A spindle sleeve sits in a bored iron block. A hand-turned M8 screw presses a pad on the sleeve to take up its side play. This part holds that screw on the block's front face and takes its thrust.

Measured from the screw's axis and the block's face:
- The face is 60 mm wide, 30 mm to each side, and runs 51 mm down and 53 mm up.
- It has two M4 threads, 10 mm deep, 24 mm left and right of the axis.
- The screw is threaded from 2 mm behind the face to 12 mm before it.
- When tight, its knob, 36 mm across, has its underside 10 mm before the face.
- About 1 Nm by hand gives 1/(0.2 × 0.008) = 625 N of thrust.
- The screw is turned often, in oil and fine chips.

We need 10 a year.

The thrust has to go from one thread in the middle to two screws 48 mm apart, so the part is a short beam. I cut it by laser from 8 mm mild steel, then drill and tap it, and blacken it against oil and handling.

The thickness gives the M8 thread a full diameter of length and still leaves 2 mm under the tightened knob. Bending is slight: 625 N × 48/4 = 7.5 Nm on about 38 × 8 mm beside the hole, or 18.5 MPa.

The outline is a rounded lozenge, about 63 × 46 mm: widest at the thread, where the moment is greatest, and narrow at the ends. The tips' 6 mm radius leaves over 4 mm of metal round each 4.5 mm screw hole. The tips stand 1.4 mm past the block on each side.

CAD program (FreeCAD, mm):

```python
"""Clamp flange, laid flat: Z is the screw's axis, from the block's face at 0 toward the knob."""

import FreeCAD as App
import Part
from FreeCAD import Vector

CLEAR = {3: 3.4, 4: 4.5, 5: 5.5, 6: 6.6, 8: 9, 10: 11}
KNOB_SCREWS = (-24, 24)
KNOB_FLANGE_T = 8

corners = [Vector(-35, 0, 0), Vector(0, -28, 0), Vector(35, 0, 0), Vector(0, 28, 0)]
outline = Part.makePolygon(corners + corners[:1])
flange = Part.Face(outline).extrude(Vector(0, 0, KNOB_FLANGE_T))
flange = flange.makeFillet(6, [e for e in flange.Edges if abs(e.CenterOfMass.x) > 34])
flange = flange.makeFillet(18, [e for e in flange.Edges if abs(e.CenterOfMass.y) > 27])

flange = flange.cut(Part.makeCylinder(8 / 2, KNOB_FLANGE_T))
for x in KNOB_SCREWS:
    flange = flange.cut(Part.makeCylinder(CLEAR[4] / 2, KNOB_FLANGE_T, Vector(x, 0, 0)))

result = flange
Part.show(result)
```
